Three parallel rods push a tool; this piece ties them together and carries it. 500 a year.

The rods lie in one plane: a thrust rod end of 19.95 mm in the centre and guide rods of 9.99 mm at 42 mm each side. All have M6 threads, 12 mm deep, in their front ends. Their spacing varies by a few hundredths from unit to unit, and the guides must not bind.

The tool bolts flat on the front with four M6 screws on 56 x 20 mm. It is located by two 4 mm pins, 56 mm apart on the rods' centreline; its own pin spacing varies a little too. Nothing may stand out of that face.

The machine base is 33 mm below the rods' plane, and the width must stay under 120 mm. A jam pushes or pulls through the centre rod with 2,300 N; across the rods the tool brings 30 N. Keep it light, since it moves.

The plate is milled from 6061-T6 flat bar in two set-ups and anodised; at 102 x 34 x 10 mm it weighs under 100 g.

To keep the guides from binding, each rod sits in a seat 1 mm deep that is wider than the rod: 10.2 mm for the guides, 20.6 for the centre. The screws have clearance holes too, so the plate settles on the rods before they are tightened. M6 heads are sunk 6.5 mm, below the tool face, with 2.5 mm of metal under them.

The worst bending comes when the tool pulls at its screws, 28 mm from the centre: 1,150 x 28 = 32,200 N mm. Even without the 20.6 mm strip around the centre hole, the section gives 13.4 x 10²/6 = 223 mm³, or 144 MPa, below this alloy's yield of about 240.

One pin gets a round hole, the other a slot 5.5 mm long, which takes up the tool's spacing error.

The model, in build123d:

```python
"""End plate, laid flat: z = 0 is the face toward the rods and the tool face is on top. y = 0 is the rods' plane, with the machine base toward -y."""

import math
from build123d import *

LEAD_IN = 0.5  # the pin hole is drilled so much deeper than it is reamed
EDGE = 0.3  # broken edges
DRILL_ANGLE = 140
CLEARANCE = {3: 3.4, 4: 4.5, 5: 5.5, 6: 6.6}
GUIDE_PITCH = 84
PLATE_W, PLATE_H, PLATE_T = 102, 34, 10
PLATE_SCREW, PLATE_SINK_D, PLATE_SINK = 6, 14, 6.5
PLATE_SEAT, END_SEAT_D, GUIDE_SEAT_D = 1, 20.6, 10.2  # all three rods float in their seats until the screws are tightened at home
TOOL_SCREW, TOOL_X, TOOL_Y = 6, 56, 20
PIN_D, PIN_DRILL, PIN_DEPTH, PIN_SLOT_L = 4, 3.8, 5, 5.5
UP = (Align.CENTER, Align.CENTER, Align.MIN)


def grid(width, height):
    """The four corners of a centred hole pattern."""
    return [(sx * width / 2, sy * height / 2) for sx, sy in ((-1, -1), (1, -1), (1, 1), (-1, 1))]


TOOL_HOLES = grid(TOOL_X, TOOL_Y)
GUIDES = [(-GUIDE_PITCH / 2, 0), (GUIDE_PITCH / 2, 0)]


def drill_point(d):
    return d / 2 / math.tan(math.radians(DRILL_ANGLE / 2))


def turned(*outline):
    """A solid of revolution about z from (diameter, z) points."""
    with BuildPart() as body:
        with BuildSketch(Plane.XZ):
            Polygon(*[(d / 2, z) for d, z in outline], align=None)
        revolve(axis=Axis.Z)
    return body.part


def blind_hole(d, depth, drill, drilled):
    """A tapped or reamed hole down from z = 0, with the rest of its drilled hole and the drill's point."""
    return turned((0, 0), (d, 0), (d, -depth), (drill, -depth), (drill, -drilled), (0, -drilled - drill_point(drill)))


def rims(part, d, *levels):
    """The circular edges of that diameter at those heights."""
    return [e for e in part.edges().filter_by(GeomType.CIRCLE) if abs(2 * e.radius - d) < 1e-3 and any(abs(e.arc_center.Z - z) < 1e-3 and abs(e.center().Z - z) < 1e-3 for z in levels)]


with BuildPart() as plate:
    Box(PLATE_W, PLATE_H, PLATE_T, align=UP)
    chamfer(plate.faces().filter_by(Plane.XY).edges(), EDGE)
    with Locations(*[(x, y, PLATE_T) for x, y in (*GUIDES, (0, 0))]):
        CounterBoreHole(CLEARANCE[PLATE_SCREW] / 2, PLATE_SINK_D / 2, PLATE_SINK)
    with Locations(*GUIDES):
        Cylinder(GUIDE_SEAT_D / 2, PLATE_SEAT, align=UP, mode=Mode.SUBTRACT)
    Cylinder(END_SEAT_D / 2, PLATE_SEAT, align=UP, mode=Mode.SUBTRACT)
    with Locations(*TOOL_HOLES):
        Hole(TOOL_SCREW / 2)
    chamfer(rims(plate, PLATE_SINK_D, PLATE_T) + rims(plate, GUIDE_SEAT_D, 0) + rims(plate, END_SEAT_D, 0) + rims(plate, TOOL_SCREW, 0, PLATE_T), EDGE)
    with Locations((TOOL_X / 2, 0, PLATE_T)):  # the tool's dowel hole and slot
        add(blind_hole(PIN_D, PIN_DEPTH, PIN_DRILL, PIN_DEPTH + LEAD_IN), mode=Mode.SUBTRACT)
    with BuildSketch(Plane.XY.offset(PLATE_T)):
        with Locations((-TOOL_X / 2, 0)):
            SlotOverall(PIN_SLOT_L, PIN_D)
    extrude(amount=-PIN_DEPTH, mode=Mode.SUBTRACT)

result = plate.part
```
